Design the beam that carries one motor of a quadcopter. Measured from its inner end, it sits 50 mm deep in a 25.1 mm bore, where an M3 bolt crosses it level at 7 mm and an M3 screw enters from below at 19 mm. Two clamps bored 25 mm, each 6 mm wide, hold the motor's mount at 199 and 243 mm; a 2 mm dowel in the outer one enters from above to set the rotor upright. The motor, at 221 mm, lifts 35 N, and 0.22 kg sits there. The beam must first bend well above the rotor's 100 turns a second. Three 2.5 mm leads run inside and leave through the top, before the motor plate's edge at 188 mm. Yearly need: 400.

Bore and clamps call for a 25 mm round, and the leads call for a tube. A 1 mm wall in 6061 gives a second moment of 5,440 mm⁴. The lift makes 35 × 171 = 6.0 N m at the socket's mouth, only 14 MPa. Stiffness matters more: with 0.22 kg on 171 mm of free length the tube first bends near 160 Hz, clear of 100.

Drawn tube is sawn to 255 mm, which leaves 9 mm beyond the outer clamp. All holes are drilled in one jig, because the cross bolt and the dowel together decide whether the rotor stands upright. The bolt's hole is 3.1 mm and the dowel's 2.05 mm, both close. The screw from below gets 3.2 mm through the lower wall only.

The leads leave by a 14 mm hole at 165 mm, wide enough for a rubber grommet. There the bending moment has fallen to 2 N m, so the tube can spare the metal.

The part in FreeCAD (millimetres):

```python
"""Arm tube. x runs outward from the arm's hinge axis, 8 mm before the tube's inner end, so each x here is 8 more than the distance from that end; z is up from the tube's axis."""

import FreeCAD as App
import Part
from FreeCAD import Vector

M3_FREE = 3.2
M3_CLOSE = 3.1
TUBE_D, TUBE_WALL, TUBE_START, TUBE_L = 25, 1, 8, 255
CROSS_BOLT_X, KEEL_SCREW_X = 15, 27
WIRE_EXIT_X = 173
WIRE_EXIT_D = 14
MOTOR_X = 229
CLAMP_PITCH = 44
CLAMP_DOWEL_FREE = 2.05
CLAMP_XS = (MOTOR_X - CLAMP_PITCH / 2, MOTOR_X + CLAMP_PITCH / 2)

X, Y, Z = Vector(1, 0, 0), Vector(0, 1, 0), Vector(0, 0, 1)

start = Vector(TUBE_START, 0, 0)
outer = Part.makeCylinder(TUBE_D / 2, TUBE_L, start, X)
bore = Part.makeCylinder(TUBE_D / 2 - TUBE_WALL, TUBE_L, start, X)
tube = outer.cut(bore)

# The cross bolt goes through both walls, the other holes through one.
holes = [
    Part.makeCylinder(M3_CLOSE / 2, 2 * TUBE_D, Vector(CROSS_BOLT_X, -TUBE_D, 0), Y),
    Part.makeCylinder(M3_FREE / 2, TUBE_D, Vector(KEEL_SCREW_X, 0, 0), -Z),
    Part.makeCylinder(CLAMP_DOWEL_FREE / 2, TUBE_D, Vector(CLAMP_XS[1], 0, 0), Z),
    Part.makeCylinder(WIRE_EXIT_D / 2, TUBE_D, Vector(WIRE_EXIT_X, 0, 0), Z),
]
for hole in holes:
    tube = tube.cut(hole)

result = tube
Part.show(result)
```
